- Front end of a servo motor: bolts it to a gearbox, closes the oil chamber and carries the front bearing.
- Stations run from the mounting face, positive toward the gearbox.
- Gearbox: bore 95, 10 deep; four M10 on a 150 circle at 45°; O-ring 117 x 2 in the motor's face.
- Housing at -20: 130 square with 22 corner channels, bore 113, O-ring 118 x 2, four M6 threads at 37.5 and 59 from the centre lines.
- Bearing 72 x 19, front face at -9.5, in a steel sleeve 78.1 across and 16.5 long. A retainer plate holds it with M4 screws on an 88 circle at 45°.
- Shaft 28, seals 28 x 40 x 7 and 28 x 42 x 5. Oil between them must show on top, at an 11 mm clear plug.
- Peak: 5.9 kN radial, 0.95 kN axial either way; 120 °C.
- 3,000 a year.

Pockets and ribs surround a few true bores, so I cast A356 in a permanent die and machine the locating faces. The bores grow toward the rear, 40, 42, 65 and 78 mm, so seals, sleeve and bearing all enter from behind, and the front stays closed to a 29 mm hole.

The flange is 15 mm thick. The M6 heads would foul the gearbox, so they sink into counterbores 10 deep. Between these and the O-ring groove a land of 1.4 mm is left after the edge breaks.

Round the bearing I core out pockets behind an 8 mm wall. Four ribs, 13 wide, remain for the retainer's screws, and a 20 mm boss for the plug's hole.

That hole lies at -10, but the chamber between the seals is almost level with the mounting face. A straight drain there would break through the face, so a 3 mm hole runs down to it at 15°.

The sleeve's seat is 78 H6. The loosest sleeve still has 0.081 mm of interference, and heating to 120 °C takes about 0.078.

CAD program (build123d, mm):

```python
"""Front shield."""

import math
from build123d import *

FRAME = 130
LOBE = 86  # width of each side between the corner channels
CHANNEL_ROOT_D = 127
LOBE_R = 3
SCREW_NEAR, SCREW_FAR = 37.5, 59  # the four M6 screws, from the two centre planes
DRAFT = 1  # outer walls of the castings
CORE_DRAFT, CAST_R = 2.5, 1.5
LEAD_IN = 0.5
EDGE_BREAK, GROOVE_BREAK = 0.3, 0.2  # on the flange's cut edges, where a hand or the gearbox's O-ring meets them
SPIGOT_H, SPIGOT_PLAY = 4, 0.06
JOINT_RING_D, JOINT_CORD = 118, 2
JOINT_GROOVE_D, JOINT_GROOVE_W, JOINT_GROOVE_H = JOINT_RING_D + JOINT_CORD, 2.8, 1.5
CLEAR = {3: 3.4, 4: 4.5, 5: 5.5, 6: 6.6}
PITCH = {3: 0.5, 4: 0.7, 5: 0.8, 6: 1}
TAP_DRILL = {3: 2.5, 4: 3.3, 5: 4.2, 6: 5}
DRILL_POINT = 140
FLANGE_T, FLANGE_CORNER_D, FLANGE_BLEND = 15, 172, 8
SHIELD_T = 20
PILOT_D, PILOT_H, PILOT_BLEND = 95, 10, 0.4  # h6, in the gearbox wall
MOUNT_PCD, MOUNT_HOLE = 150, 11  # M10 clearance, ISO 273
FACE_GROOVE_D, FACE_GROOVE_W, FACE_GROOVE_H = 119, 3, 1.5  # for an O-ring 117 x 2 of the gearbox
COUNTERBORE_D, COUNTERBORE_H = 14, 10
LEAK_D, LEAK_AT, LEAK_DEPTH = 11, -10, 19
DRAIN_D, DRAIN_ANGLE, DRAIN_AT = 3, 15, -0.2  # from the leak hole to the room between the seals
LIP_D, LIP_T = 29, 1.5
OIL_SEAL_D, OIL_SEAL_W, GUARD_SEAL_D, GUARD_SEAL_W, SEAL_ROOM = 40, 7, 42, 5, 3.5  # H8 bores
OIL_SEAL_AT = PILOT_H - LIP_T - OIL_SEAL_W
GUARD_SEAL_AT = OIL_SEAL_AT - SEAL_ROOM - GUARD_SEAL_W
FRONT_BEARING = (30, 72, 19)  # 6306: it carries 2 kN at rated torque, for 23,000 h at 1700 rpm
FRONT_SHOULDER_AT, FRONT_SHOULDER_D = GUARD_SEAL_AT - 2.5, 65
FRONT_BEARING_AT = FRONT_SHOULDER_AT - FRONT_BEARING[2]
FRONT_SLEEVE_D = 78
RETAINER_D = 100
RETAINER_PCD = 88
RETAINER_RECESS_H = 2
RETAINER_GAP = 0.25  # to the shield, so that it also clamps a ring that is 0.12 narrow
RETAINER_AT = FRONT_BEARING_AT + RETAINER_RECESS_H
SHIELD_HUB_END = RETAINER_AT + RETAINER_GAP
SHIELD_HUB_D, SHIELD_POCKET_D, SHIELD_WALL, SHIELD_RIB, LEAK_BOSS_W = 90, 105, 8, 13, 20
RETAINER_THREAD = 10
FRONT_SEAT_D = 113
REBATE_NEAR, REBATE_FAR, REBATE_R = 32, 53, 5


def polar(r, angle):
    return r * math.cos(math.radians(angle)), r * math.sin(math.radians(angle))


def ring(pcd, count, first=0):
    return [polar(pcd / 2, first + 360 * k / count) for k in range(count)]


def turn(point, angle):
    c, s = polar(1, angle)
    return point[0] * c - point[1] * s, point[0] * s + point[1] * c


MOUNT_HOLES = ring(MOUNT_PCD, 4, 45)
FRONT_SCREWS = [turn((SCREW_NEAR, SCREW_FAR), 90 * k) for k in range(4)]
BOX_SCREWS = [(x, side * y) for x, y in ((-SCREW_NEAR, SCREW_FAR), (SCREW_FAR, SCREW_NEAR)) for side in (1, -1)]
RETAINER_SCREWS = ring(RETAINER_PCD, 4, 45)
UP, DOWN = (Align.CENTER, Align.CENTER, Align.MIN), (Align.CENTER, Align.CENTER, Align.MAX)


def point_length(d):
    return d / 2 / math.tan(math.radians(DRILL_POINT / 2))


def chamfered(corners):
    """A turned outline as (radius, z) points, from corners (diameter, z) or (diameter, z, chamfer)."""
    points = [Vector(c[0] / 2, c[1]) for c in corners]
    out = []
    for k, (corner, p) in enumerate(zip(corners, points)):
        ends = [p + (points[n % len(points)] - p).normalized() * corner[2] for n in (k - 1, k + 1)] if len(corner) > 2 else [p]
        out += [(q.X, q.Y) for q in ends]
    return out


def turned(corners):
    """The half section of a turned shape."""
    with BuildSketch(Plane.XZ) as half:
        with BuildLine():
            Polyline(*chamfered(corners), close=True)
        make_face()
    return half.sketch


def drafted(sketch, length, angle):
    """An extrusion whose walls lean in by angle (out, if it is negative)."""
    with BuildPart() as prism:
        for face in sketch.faces():
            start = Plane(face.center(), z_dir=face.normal_at() * math.copysign(1, length))
            with BuildPart(mode=Mode.PRIVATE) as one:
                extrude(face, length)
                draft([f for f in one.faces() if abs(f.normal_at().dot(start.z_dir)) < 0.5], start, angle)
            add(one.part)
    return prism.part


def tapped_hole(d, depth):
    """A blind thread down from z = 0, with its tap drill three pitches deeper."""
    core, drilled = TAP_DRILL[d], depth + 3 * PITCH[d]
    with BuildPart() as hole:
        revolve(turned([(0, 0), (d, 0), (d, -depth), (core, -depth), (core, -drilled), (0, -drilled - point_length(core))]), Axis.Z)
    return hole.part


def facing_back(z):
    """A plane at z whose normal points away from the gearbox."""
    return Location((0, 0, z), (180, 0, 0))


def from_behind(points, z):
    return [Pos(x, y) * facing_back(z) for x, y in points]


def lobe_corners(centres, near, far):
    """Middles of the 40 mm squares that take the corner off each lobe, beyond near and far."""
    return [(math.copysign((near if abs(x) < abs(y) else far) + 20, x), math.copysign((far if abs(x) < abs(y) else near) + 20, y)) for x, y in centres]


def frame_outline(rebated=False):
    with BuildSketch() as outline:
        Rectangle(FRAME, LOBE)
        Rectangle(LOBE, FRAME)
        Circle(CHANNEL_ROOT_D / 2)
        if rebated:
            with Locations(*lobe_corners(BOX_SCREWS, REBATE_NEAR, REBATE_FAR)):
                RectangleRounded(40, 40, REBATE_R, mode=Mode.SUBTRACT)
        corners = lambda *places: [v for v in outline.vertices() if any(math.dist(sorted((abs(v.X), abs(v.Y))), p) < 0.01 for p in places)]
        fillet(corners((LOBE / 2, FRAME / 2), (LOBE / 2, math.sqrt(CHANNEL_ROOT_D**2 - LOBE**2) / 2)), LOBE_R)
        if rebated:
            fillet(corners((REBATE_NEAR, FRAME / 2), (LOBE / 2, REBATE_FAR)), LOBE_R / 2)
    return outline.sketch


def circles(part, d, z):
    """A turned piece's edges of that diameter at z."""
    return [e for e in part.edges().filter_by(GeomType.CIRCLE) if abs(2 * e.radius - d) < 0.005 and abs(e.arc_center.Z - z) < 0.005]


def level(shapes, z):
    """The faces or edges that lie flat at z."""
    return shapes.filter_by(Plane.XY).filter_by_position(Axis.Z, z - 0.005, z + 0.005)


def face_groove(d, width, z, depth):
    return turned([(d - width, z), (d + width, z), (d + width, z + depth), (d - width, z + depth)])


SHIELD_BORES = [(LIP_D, PILOT_H), (LIP_D, PILOT_H - LIP_T), (OIL_SEAL_D, PILOT_H - LIP_T), (OIL_SEAL_D, GUARD_SEAL_AT + GUARD_SEAL_W, LEAD_IN),
                (GUARD_SEAL_D, GUARD_SEAL_AT + GUARD_SEAL_W), (GUARD_SEAL_D, GUARD_SEAL_AT - 1, LEAD_IN), (FRONT_SHOULDER_D, GUARD_SEAL_AT - 1),
                (FRONT_SHOULDER_D, FRONT_SHOULDER_AT), (FRONT_SLEEVE_D, FRONT_SHOULDER_AT), (FRONT_SLEEVE_D, SHIELD_HUB_END, LEAD_IN)]
SHIELD_HUB = [(RETAINER_D, -SHIELD_T - SPIGOT_H), (RETAINER_D, SHIELD_HUB_END, LEAD_IN)]
SHIELD_SPIGOT = [(FRONT_SEAT_D - SPIGOT_PLAY, -SHIELD_T), (FRONT_SEAT_D - SPIGOT_PLAY, -SHIELD_T - SPIGOT_H, LEAD_IN)]
PILOT = [(PILOT_D - 0.01, 0), (PILOT_D - 0.01, PILOT_H, LEAD_IN)]
FLANGE_INSET = FLANGE_T * math.tan(math.radians(DRAFT))  # the draft sets the flange's outline in by this much at its face
MOUTH_Y = FRAME / 2 - FLANGE_INSET - EDGE_BREAK  # from here outward a counterbore flares at 45 degrees
DRAIN_END = (0, OIL_SEAL_D / 2, DRAIN_AT)
DRAIN_WAY = (0, -polar(1, DRAIN_ANGLE)[0], polar(1, DRAIN_ANGLE)[1])


def shield_pockets():
    """Round the hub of the front bearing, between the leak hole's boss and four ribs that take the retainer's screws."""
    with BuildPart() as pockets:
        with BuildSketch(Plane.XY.offset(-SHIELD_WALL)) as floors:
            Circle(SHIELD_POCKET_D / 2)
            Circle(SHIELD_HUB_D / 2, mode=Mode.SUBTRACT)
            with PolarLocations(RETAINER_PCD / 2, len(RETAINER_SCREWS), 45):
                Rectangle(30, SHIELD_RIB, mode=Mode.SUBTRACT)
            Rectangle(LEAK_BOSS_W, FRAME, align=(Align.CENTER, Align.MIN), mode=Mode.SUBTRACT)
            fillet(floors.vertices(), 2.5)
        add(drafted(floors.sketch, FRONT_BEARING_AT + SHIELD_WALL, -CORE_DRAFT))
        fillet(pockets.edges().group_by(Axis.Z)[-1], CAST_R)
    return pockets.part


def shield_body(stock=0):
    """The front shield before its bores and holes; stock lies on the faces that are machined."""
    with BuildPart() as shield:
        with BuildSketch(Plane.XY.offset(-FLANGE_T)) as flange:
            Rectangle(FRAME, FRAME)
            Circle(FLANGE_CORNER_D / 2, mode=Mode.INTERSECT)
            fillet(flange.vertices(), FLANGE_BLEND)
        add(drafted(flange.sketch, FLANGE_T + stock, DRAFT))
        add(drafted(Pos(0, 0, -FLANGE_T) * frame_outline(), FLANGE_T - SHIELD_T - stock, DRAFT))
        revolve(turned([(0, 0), *PILOT, (0, PILOT_H)]), Axis.Z)
        revolve(turned([(0, -SHIELD_T), *SHIELD_SPIGOT, *SHIELD_HUB, (0, SHIELD_HUB_END)]), Axis.Z)
        if stock:
            with Locations((0, 0, stock)):
                Cone(PILOT_D / 2 + stock + 0.4, PILOT_D / 2 + stock, PILOT_H, align=UP)
            with Locations(facing_back(-SHIELD_T - stock)):
                Cone(FRONT_SEAT_D / 2 + stock + 0.2, FRONT_SEAT_D / 2 + stock, SPIGOT_H, align=UP)
            with Locations(facing_back(-SHIELD_T - SPIGOT_H - stock)):
                Cone(RETAINER_D / 2 + stock + 0.2, RETAINER_D / 2 + stock, -SHIELD_T - SPIGOT_H - SHIELD_HUB_END, align=UP)
        add(shield_pockets(), mode=Mode.SUBTRACT)
    return shield.part


with BuildPart() as shield:
    add(shield_body())
    fillet(circles(shield, *PILOT[0]), PILOT_BLEND)
    revolve(turned([(0, PILOT_H), *SHIELD_BORES, (FRONT_SLEEVE_D + 4, SHIELD_HUB_END), (FRONT_SLEEVE_D + 4, SHIELD_HUB_END - 1), (0, SHIELD_HUB_END - 1)]), Axis.Z, mode=Mode.SUBTRACT)
    revolve(face_groove(FACE_GROOVE_D, FACE_GROOVE_W, 0, -FACE_GROOVE_H), Axis.Z, mode=Mode.SUBTRACT)
    chamfer(circles(shield, FACE_GROOVE_D - FACE_GROOVE_W, 0) + circles(shield, FACE_GROOVE_D + FACE_GROOVE_W, 0), GROOVE_BREAK)
    revolve(face_groove(JOINT_GROOVE_D, JOINT_GROOVE_W, -SHIELD_T, JOINT_GROOVE_H), Axis.Z, mode=Mode.SUBTRACT)
    with Locations(*MOUNT_HOLES):
        Hole(MOUNT_HOLE / 2, FLANGE_T)
    with Locations(*FRONT_SCREWS):
        Hole(CLEAR[6] / 2, SHIELD_T)
    with BuildSketch():  # counterbores, open to the flange's edge, with flared mouths
        with PolarLocations(0, 4):
            with Locations((SCREW_NEAR, SCREW_FAR + 5)):
                SlotCenterToCenter(10, COUNTERBORE_D, rotation=90)
            with Locations((SCREW_NEAR, MOUTH_Y + 0.5)):
                Trapezoid(COUNTERBORE_D + 2, 1, 45, rotation=180)
    extrude(amount=-COUNTERBORE_H, mode=Mode.SUBTRACT)
    face_rim = max((f.outer_wire() for f in level(shield.faces(), 0)), key=lambda wire: wire.length).edges()
    mouths = [e for e in level(shield.edges(), -COUNTERBORE_H).filter_by(GeomType.LINE) if e.length > COUNTERBORE_D]
    chamfer([*face_rim, *mouths, *circles(shield, MOUNT_HOLE, 0), *circles(shield, MOUNT_HOLE, -FLANGE_T)], EDGE_BREAK)
    with Locations(*from_behind(RETAINER_SCREWS, SHIELD_HUB_END)):
        add(tapped_hole(4, RETAINER_THREAD), mode=Mode.SUBTRACT)
    with Locations(Location((0, FRAME / 2, LEAK_AT), (-90, 0, 0))):
        CounterSinkHole(LEAK_D / 2, LEAK_D / 2 + LEAD_IN, LEAK_DEPTH, 90)
        with Locations((0, 0, -LEAK_DEPTH)):
            Cone(0, LEAK_D / 2, point_length(LEAK_D), align=DOWN, mode=Mode.SUBTRACT)
    with Locations(Plane(DRAIN_END, z_dir=DRAIN_WAY).offset(2)):
        Cylinder(DRAIN_D / 2, 32, align=DOWN, mode=Mode.SUBTRACT)

result = shield.part
```
